A long roller brush hangs under a beam, carried at each end by a 60 mm square tube with a 3 mm wall. This part ends the tube and takes what carries the brush's shaft. At one end that is a pillow block with a base of 165 x 48 mm; at the other it is a drive housing with a top face of 160 x 70 mm. Both are held by two M12 screws, 121 mm apart across the brush and centred under the tube, and the screws are tightened from above, beside the tube. The drive end must hold the motor's peak torque of 100 N m about the brush's axis. The machine works outdoors and shakes. One design should serve both ends: two per machine, 120 a year.

Both ends share the same screw pattern, so one plate can serve both if it covers the larger face each way to within a millimetre. That makes it 164 mm across the brush and 76 along it. The 76 mm also leave 8 mm beside the tube for a fillet weld all round.

The torque pulls on the screws with 100 / 0.121 = 830 N. From the tube's wall to a screw is 60.5 − 30 = 30.5 mm, so the plate bends with 25 N m. Across 76 mm, a thickness of 8 mm gives 31 MPa, which suits a welded part that shakes.

Holes of 13.5 mm let the screws take up the hanger's welding error. Their centres stand 30 mm from the tube, enough for a nut or a screw head and a socket. The plate is S355, laser-cut with 10 mm corners, and is painted with the head after welding.

The model, in CadQuery:

```python
"""Hanger foot."""

import cadquery as cq

FOOT = (76, 164, 8)
BLOCK_BOLT_Y = 60.5


def pair_of(x=0, y=0):
    return [(-x, -y), (x, y)]


CLEAR = {3: 3.4, 4: 4.5, 5: 5.5, 6: 6.6, 8: 9, 10: 11, 12: 13.5, 16: 17.5}
length = FOOT[0]

foot = (
    cq.Workplane("XY")
    .box(length, FOOT[1], FOOT[2], centered=(True, True, False))
    .edges("|Z")
    .fillet(10)
    .faces(">Z")
    .workplane(origin=(0, 0, FOOT[2]))
    .pushPoints(pair_of(y=BLOCK_BOLT_Y))
    .hole(CLEAR[12])
)

result = foot
```
